A robotic mower carries its battery in a bay that opens downward. The pack weighs 0.76 kg and rests on a screwed cover. Its flat top measures 201.6 x 57.6 mm, and the bay's ceiling lies 5 mm above it. Moulding and pack tolerances can change that gap by 1 mm either way. We need something in the gap that keeps the pack from rattling or hammering the cover when the mower bumps over roots; count on 5 g. The bay is sealed, but gets warm in summer. The pack is swapped in service, so whatever you choose must stay with it and need no adjustment. 60,000 a year.

The gap varies between 4 and 6 mm, so a rigid spacer would either rattle or strain the cover. A soft foam strip 7 mm thick is always compressed: by 2 mm at the nominal gap and still by 1 mm at the widest.

At 5 g the pack pushes with 0.76 x 9.81 x 5 = 37 N. Over 180 x 36 mm that is under 6 kPa. The foam must press that hard even at the widest gap, where it is squeezed by only 1 mm, or 14%; otherwise the pack lifts and drops back on the cover. Upholstery foam is too weak for that. The softest usual grade of closed-cell EPDM sponge takes at least 14 kPa to squeeze by 25%, so about 8 kPa for 14%. That gives 52 N against the 37 N, but only while the foam is new. Sponge that stays squeezed in a warm bay can lose half its push over the years. That leaves 26 N, and the pack would hammer the cover. So the 7 mm drawn here are too thin for the widest gap, and the pad must become 8 mm thick. It is then squeezed by at least 2 mm, or 25%, and presses with 91 N when new and still 45 N when half is lost. At the narrowest gap it is squeezed by half and may press with some 600 N, which is under 40 N for each of the cover's 16 screws.

The strip runs most of the pack's length, so the pack can't rock end to end. It stays more than 10 mm inside the flat top on every side, which leaves room for careless placing and for the foam to bulge. It is a plain rectangle with 3 mm corners, cut from sheet on a steel-rule die. Glued to the pack, it comes out with it.

The part in build123d (millimetres):

```python
"""Battery pad. Its underside, at z = 0, lies on the pack's top. x counts from the mower's centre plane and y from its nose; the pack's middle is at x = 0, y = 600."""

from math import atan2, copysign, cos, tan
from build123d import *

BATTERY_PAD = (-90, 90, 582, 618, 3)
BATTERY_PAD_T = 7


def oblong(x0, x1, y0, y1, r):
    return [(x0, y0, r), (x1, y0, r), (x1, y1, r), (x0, y1, r)]


def outline(corners, grow=0.0, z=0.0):
    """A sketch from corners (x, y, radius), offset outward by grow, at height z."""
    if sum(a[0] * b[1] - b[0] * a[1] for a, b in zip(corners, [*corners[1:], corners[0]])) < 0:
        corners = corners[::-1]
    points, arcs = [Vector(c[0], c[1], z) for c in corners], []
    for k, c in enumerate(corners):
        come, go = (points[k] - points[k - 1]).normalized(), (points[(k + 1) % len(points)] - points[k]).normalized()
        turn = atan2(come.cross(go).Z, come.dot(go))
        out = Vector(come.Y + go.Y, -come.X - go.X).normalized()
        tip = points[k] + out * (grow / cos(turn / 2))
        r = max(c[2] + copysign(1, turn) * grow, 0.2) if len(c) > 2 and c[2] else 0
        reach, sag = r * abs(tan(turn / 2)), copysign(r * (1 / cos(turn / 2) - 1), turn)
        arcs.append((tip - come * reach, tip - out * sag, tip + go * reach) if r else (tip,))
    edges = []
    for arc, after in zip(arcs, [*arcs[1:], arcs[0]]):
        edges += [Edge.make_three_point_arc(*arc)] if len(arc) == 3 else []
        edges.append(Edge.make_line(arc[-1], after[0]))
    return Face(Wire(edges))


with BuildPart() as pad:
    extrude(outline(oblong(*BATTERY_PAD)), BATTERY_PAD_T, dir=(0, 0, 1))

result = pad.part
```
